This is the driven wheel axle of a field robot. Measure along it, outward from the leg's mounting face.

- Chain sprocket on a keyed 35 mm taper bush: -54.5 to -22.5
- Spacer up to the inner bearing
- Bearings 35 × 62 × 14: from -18.5 and from 81.5
- Spacer tube between their inner rings: -4.5 to 81.5
- Lip seal for a 42 mm shaft: 96 to 103
- Hub flange, steel, 36 mm bore: 107 to 123, permanently joined
- Wheel's middle plane: 117

Torque reaches 240 N m under the brake. A bump puts 3 kN upward on the wheel, with 0.8 kN sideways at the soil, 300 mm below the axis. The sprocket must also be held endwise. The bearings sit behind the seal, but the outer end meets mud and water. 50 a year.

The highest bending is near the outer bearing: 3 kN × 28.5 mm plus 0.8 kN × 300 mm makes about 325 N m. On 35 mm that is 77 MPa, with 29 MPa of torsion from the brake. S355 is enough, and it welds well to the flange.

I turn it from bar, 177 mm long. The diameter is 35 mm for sprocket and bearings, with the bearing length 0.04 mm larger so that the rings slide easily over the first part. A 42 mm collar gives the outer bearing its shoulder and the seal its track. Beside it a 3 mm relief lets the grinding wheel run out. Seats are ground after the flange is welded on the 16 mm long spigot, because welding distorts them. Bare S355 is too soft for a seal in mud: it has roughly 160 HB, and a lip seal asks for at least 45 HRC, so grit would groove the track and let water in. I therefore have the collar hard chromed: after welding it is ground to 41.9 mm, plated, and ground back to 42 mm, which leaves 0.05 mm of chrome and also keeps rust from the lip. All else is masked in the bath, and so is the joint between collar and flange, where acid would stay and later creep out beside the seal.

The 10 mm keyway is open at the inner end. That end stops 0.5 mm short of the sprocket's face, so a washer on an M8 screw clamps the sprocket and not the shaft.

CAD program (CadQuery, mm):

```python
"""Axle."""

import math
import cadquery as cq

EDGE = 0.6  # lead-in chamfer of turned pieces
HUB_T = 10
PILOT_H = 6
HUB_FACE = 117
AXLE_D, AXLE_SEAL, AXLE_SPIGOT, AXLE_BEARING = 35, 42, 36, (35, 62, 14)  # bearing 6007; the seal's 42 mm are measured over 0.05 mm of hard chrome
BEARING_AT = (-18.5, 81.5)
AXLE_SEAT, AXLE_RELIEF = AXLE_D + 0.01, (34.4, 3)  # ground to k5, and the run-out of the grinding wheel
CHAIN_AT = -27
TOOTH_T = 9.1
SPROCKET_L = 32
SPROCKET_FACE = CHAIN_AT + TOOTH_T / 2
SPROCKET_END = SPROCKET_FACE - SPROCKET_L
SHAFT_END = SPROCKET_END + 0.5  # short of the sprocket's end, so that the end washer clamps
KEY = (28, 10, 8)  # length, width and height; DIN 6885 B, in an open keyway
KEY_AT = SHAFT_END + KEY[0] / 2


def tan(angle):
    return math.tan(math.radians(angle))


def turned(*outline, z=0):
    """A solid of revolution about z, from its half section as (radius, z)."""
    return cq.Workplane("XZ", origin=(0, 0, z)).polyline(outline).close().revolve(360, (0, 0), (0, 1))


def steps(start, *lands):
    """The contour of lands (diameter, end) that follow each other from start, with each outer corner chamfered."""
    points = []
    for k, (d, end) in enumerate(lands):
        proud = [not 0 <= n < len(lands) or (d - lands[n][0]) / EDGE > 2 for n in (k - 1, k + 1)]
        ramp = EDGE if k and abs(lands[k - 1][0] - d) < 0.1 else 0  # from one fit to the next
        points += [(d / 2 - EDGE, start), (d / 2, start + EDGE)] if proud[0] else [(d / 2, start + ramp)]
        points += [(d / 2, end - EDGE), (d / 2 - EDGE, end)] if proud[1] else [(d / 2, end)]
        start = end
    return points


def shaft(contour):
    return turned((0, contour[0][1]), *contour, (0, contour[-1][1]))


def keyway(width, length, floor, middle):
    """The cutter of a keyway with round ends in the +x side of a shaft."""
    return cq.Workplane("YZ", origin=(floor, 0, middle)).slot2D(length, width, 90).extrude(width)


AXLE_SHOULDER = BEARING_AT[1] + AXLE_BEARING[2]
AXLE_CONTOUR = steps(SHAFT_END, (AXLE_D - 0.03, BEARING_AT[0]), (AXLE_SEAT, AXLE_SHOULDER - AXLE_RELIEF[1]), (AXLE_RELIEF[0], AXLE_SHOULDER),
                     (AXLE_SEAL, HUB_FACE - HUB_T), (AXLE_SPIGOT - 0.05, HUB_FACE + PILOT_H))
END_THREAD, END_DRILL = 18, 24  # depths of thread and drill of the M8 hole in the inner end


def end_hole(z):
    core = 6.8 / 2
    return turned((0, 0), (4, 0), (4, END_THREAD), (core, END_THREAD), (core, END_DRILL), (0, END_DRILL + core / tan(59)), z=z)


axle = (
    shaft(AXLE_CONTOUR)
    .cut(keyway(KEY[1], sum(KEY[:2]), AXLE_D / 2 - 5, KEY_AT))
    .cut(end_hole(SHAFT_END))
)

result = axle
```
